Our pool robot weighs about 24 N under water, and it climbs walls only if that falls to 2 to 5 N. Two equal floats, one on each of the frame's decks, must supply the lift: 6,000 a year, for chlorinated water down to 4 m.

Each deck has two round towers, 270 apart. They are 18.7 across at the deck and taper to 17.6 at 59 above it, with a small fillet at the foot. The float should stay on them unaided.

Measured from the line through the towers, with the deck as zero height:
- the filter bag hangs 20 inboard;
- screw bosses stand 62 outboard, and the end panel leans in to 53 at a height of 60;
- ribs of the dome come down to a height of 62 along the outboard side;
- gussets and sensors stand 154 or more either side of the middle.

Each float has to lift about 10.5 N, so it needs some 1.1 litres of closed-cell foam. A hollow float in polyethylene 1.5 thick would weigh some 120 g against the foam's 50, and it fails with one crack. Foam beads are blown into a mould and fused, which gives the block and its holes in one step.

The room sets the block: 304 long, 66.5 wide and 59 high, about 1.13 litres after the holes. That is 11 N of displaced water, less about half a newton of foam. The sides lean in by 1.5 toward the top, which follows the panel and frees the block from the mould. Corners are rounded to 8 and the top edge to 3.

The two holes taper with the towers, from 17.7 to 16.6. They are therefore about 1 tight over the whole height, and the foam grips without glue or screws. A 1.5 chamfer at each mouth clears the fillet at the tower's foot. How far the foam shrinks at 0.4 bar must be tested, since it costs lift.

The model, in CadQuery:

```python
"""Trim float. Closed-cell foam, pushed down over two of the frame's towers: a pair leaves about 3 N of weight in water, so that the robot climbs.

The origin is the robot's: the line through the towers lies at y = 106, with outboard toward +y, and the deck's top at z = 102.5.
"""

import math
import cadquery as cq

WALL = 3
DRAFT = math.tan(math.radians(1))
FINE = math.tan(math.radians(0.55))  # draft in bores, on ribs and on seats
CORNER_R = WALL / 2
DECK_Z = 99.5
TOWER_X = 135
TOWER_Y = 106
TRIM_X, TRIM_Y0, TRIM_Y1, TRIM_H = 152, 91.5, 158, 59


def outline(corner, more=0):
    """A rounded rectangle, with each side moved out by more."""
    return (
        cq.Sketch()
        .rect(2 * (TRIM_X + more), TRIM_Y1 - TRIM_Y0 + 2 * more)
        .vertices()
        .fillet(corner + more)
    )


def cored(depth, d):
    """A cored hole that is d across at its mouth and narrows by its draft."""
    return cq.Solid.makeCone(d / 2, d / 2 - FINE * depth, depth)


z0 = DECK_Z + WALL
foam = (
    cq.Workplane("XY", origin=(0, (TRIM_Y0 + TRIM_Y1) / 2, z0))
    .placeSketch(
        outline(8),
        outline(8, -1.5 * DRAFT * TRIM_H).moved(cq.Location(cq.Vector(0, 0, TRIM_H))),
    )
    .loft(ruled=True)
    .faces(">Z")
    .edges()
    .fillet(3)
)

bore = cored(TRIM_H + 1, 17.7)
for x in (-TOWER_X, TOWER_X):
    foam = foam.cut(cq.Workplane(obj=bore.translate(cq.Vector(x, TOWER_Y, z0))))

# the bores' rims are the largest arcs on the underside
result = foam.faces("<Z").edges(cq.selectors.RadiusNthSelector(-1)).chamfer(CORNER_R)
```
